Two of these carry the current of a 12 V, 3 ohm solenoid from its winding to a sealed plug on a diesel pump, 400,000 a year. Measured from the winding's top face, each enters a contact slot there, 2 mm wide, 3.8 mm deep and made to grip 0.8 mm, rises through a round-ended window 4 mm wide in a steel can, and turns square to end as a 2.8 x 0.8 mm tab with its centreline 15.2 mm up. The tab must stand 12 mm clear of the socket's floor, which lies 12 mm from the slot's centreline; plastic is later moulded round all the rest.

Slot and tab both want 0.8 mm, so the terminal is a flat L stamped from one strip, with no bend to hold to size. Brass C260 stamps cleanly and conducts well, and 3 µm of tin keeps the contacts from tarnishing.

The leg is 2 mm wide and goes 3.3 mm into the slot. In the 4 mm window it keeps at least 0.9 mm from the can, which the plastic fills as insulation. Even the full 4 A that the coil could draw makes only 4 / 1.6 = 2.5 A/mm² there.

The tab is 2.8 mm wide and ends 24 mm from the leg's centreline, 12 mm clear of the socket's floor. Its tip has 1 mm corners to find the mating contact, the leg's end 0.4 mm corners to enter the slot, and the inner corner a 0.5 mm radius.

The part in OpenSCAD (millimetres):

```openscad
/*
Terminal, drawn flat: X runs out from the solenoid's axis and Y up from its mounting face.

The winding's top face lies at Y = 34.3, the contact slot's centreline at X = 11.
*/

$fn = 96;

PLUG_Z = 49.5;
BLADE_W = 2.8;
BLADE_T = 0.8;
BLADE_TIP = 35;
BLADE_R = 1;
LEG_X = 11;
LEG_W = 2;
LEG_END = 31;
LEG_R = 0.4;
BEND_R = 0.5;
eps = 0.01;

module rounded_rect(size, r) {
    offset(r = r) offset(delta = -r) square(size);
}

module terminal() {
    linear_extrude(height = BLADE_T) {
        // blade tip and outer corner of the bend
        translate([LEG_X - LEG_W / 2, PLUG_Z - BLADE_W / 2])
            rounded_rect([BLADE_TIP - LEG_X + LEG_W / 2, BLADE_W], BLADE_R);

        // leg end
        translate([LEG_X - LEG_W / 2, LEG_END])
            rounded_rect([LEG_W, PLUG_Z + LEG_R - LEG_END], LEG_R);

        // inner corner of the bend
        translate([LEG_X + LEG_W / 2, PLUG_Z - BLADE_W / 2])
            difference() {
                translate([-eps, -BEND_R]) square(BEND_R + eps);
                translate([BEND_R, -BEND_R]) circle(r = BEND_R);
            }
    }
}

terminal();
```
